In a three-jaw gripper this piece turns the piston's pull into jaw movement. Measure z from the gripper's mounting face with the jaws open; sizes in mm.

- Piston: takes an 18 stem, 2 deep, starting at z = 22, with a central M5 bolt and a 2 mm pin at radius 6, at 0°, to stop it turning.
- Body: 18.05 guide bore from z = 24 to 34 with a rod seal at 26.25. Above z = 28.5 the bore has three slots 9 wide, out to radius 25.5, at 0°, 120° and 240°.
- Jaws, at the same angles: each has a sloping T-slot, 9.1 wide and 3.06 high inside, with a 5.1 wide mouth between lips 3 thick; its floor passes radius 12 at z = 51.5. The jaw's inner end lies at radius 13, its underside at z = 34.
- 8.6 of travel toward the mounting face must draw every jaw in by 6; the return must push them out.
- A front cover lies at z = 52.
- Pull up to 1,900 N; over a million strokes, with chips and coolant about.
- Yearly need: 400.

Six millimetres of jaw for 8.6 mm of stroke sets the slope: tan⁻¹(6 / 8.6) = 35° to the axis. The plunger has to pull the jaws as well as push them, so each of its three lobes ends in a T-shaped rib, 8.8 mm wide and 3 mm thick on a 4.8 mm neck.

At 1,900 N each lobe pulls 633 N along the axis, or 633 / sin 35° = 1,100 N square to the slope. The jaws hold least of the neck when open, about 9 mm of its length against 11 mm when shut, so it sees up to 1,100 / (4.8 × 9) = 25 MPa. Wear decides, not strength, hence 16MnCr5, case hardened, with the stem and hooks ground.

The stem is turned, then the lobes are milled on an angle plate. They are narrow enough to sink into the body's slots, and end at z = 51.5, just under the cover. Fillets of 3 mm join them in the middle.

CAD program (FreeCAD, mm):

```python
"""Wedge plunger."""

import math
import FreeCAD as App
import Part
from FreeCAD import Vector

SIDES = (-1, 1)  # of a rib
UP = Vector(0, 0, 1)
PITCH = {3: 0.5, 4: 0.7, 5: 0.8, 6: 1.0}
POINT = 140
LEAD = 0.5  # lead-in of bores, spigots and seats
JAW_ANGLES = (0, 120, 240)
CYLINDER_TOP = 24
STEM_D = 18
PISTON_PILOT = 2
PISTON_PIN_R = 6
WEDGE, WEDGE_TOP_R, WEDGE_TIP_R, WEDGE_FROM, WEDGE_TO = 35, 12, 21, 37.5, 51.5
RIB_W, RIB_NECK, RIB_T, WEDGE_ROOT_R = 8.8, 4.8, 3, 3
LIP_ROOM = 3.3


def hole(spot, d, depth):
    """A drilled hole that runs up from a spot, with the drill's point at its end."""
    tip = d / 2 / math.tan(math.radians(POINT / 2))
    bore = Part.makeCylinder(d / 2, depth, spot)
    return bore.fuse(Part.makeCone(d / 2, 0, tip, spot + UP * depth))


def tapped(spot, m, engaged):
    thread = round(engaged + 1.6 * PITCH[m], 1)
    depth = round(thread + 1.7 * PITCH[m], 1)
    return hole(spot, m - PITCH[m], depth).fuse(Part.makeCylinder(m / 2, thread, spot))


STEM_END = CYLINDER_TOP - PISTON_PILOT
WEDGE_FACE = App.Placement(Vector(WEDGE_TOP_R, 0, WEDGE_TO), App.Rotation(Vector(0, 1, 0), 90 - WEDGE))
PLUNGER_HOLES = [
    tapped(Vector(0, 0, STEM_END), 5, 7),  # bolt thread
    hole(Vector(PISTON_PIN_R, 0, STEM_END), 2.2, 3.5),  # pin hole
]


def three_arms(reach, width, blend):
    arm = Part.makeBox(reach, width, WEDGE_TO - WEDGE_FROM, Vector(0, -width / 2, WEDGE_FROM))
    first, *others = [arm.rotated(Vector(0, 0, 0), UP, angle) for angle in JAW_ANGLES]
    arms = first.multiFuse(others).removeSplitter()
    roots = [
        e for e in arms.Edges
        if e.BoundBox.ZLength > 1 and math.hypot(e.CenterOfMass.x, e.CenterOfMass.y) < width
    ]
    return arms.makeFillet(blend, roots)


plunger = three_arms(WEDGE_TIP_R, RIB_W, WEDGE_ROOT_R)

cutters = [Part.makeBox(2 * WEDGE_TIP_R, RIB_W + 1, WEDGE_TOP_R, Vector(-WEDGE_TIP_R, -(RIB_W + 1) / 2, 0))]
for side in SIDES:  # the jaw's lips run here
    y = side * (RIB_NECK + RIB_T) / 2
    cutters.append(Part.makeBox(2 * WEDGE_TIP_R, RIB_T, LIP_ROOM, Vector(-WEDGE_TIP_R, y - RIB_T / 2, -RIB_T - LIP_ROOM)))

for angle in JAW_ANGLES:
    place = App.Placement(Vector(0, 0, 0), App.Rotation(UP, angle)) * WEDGE_FACE
    for cutter in cutters:
        plunger = plunger.cut(cutter.transformed(place.toMatrix()))

outline = [
    Vector(0, 0, STEM_END),
    Vector(STEM_D / 2 - LEAD, 0, STEM_END),
    Vector(STEM_D / 2, 0, STEM_END + LEAD),
    Vector(STEM_D / 2, 0, WEDGE_FROM),
    Vector(0, 0, WEDGE_FROM),
]
stem = Part.Face(Part.makePolygon(outline + outline[:1])).revolve(Vector(0, 0, 0), UP, 360)
plunger = plunger.fuse(stem).removeSplitter()

for tool in PLUNGER_HOLES:
    plunger = plunger.cut(tool)

result = plunger.removeSplitter()
Part.show(result)
```
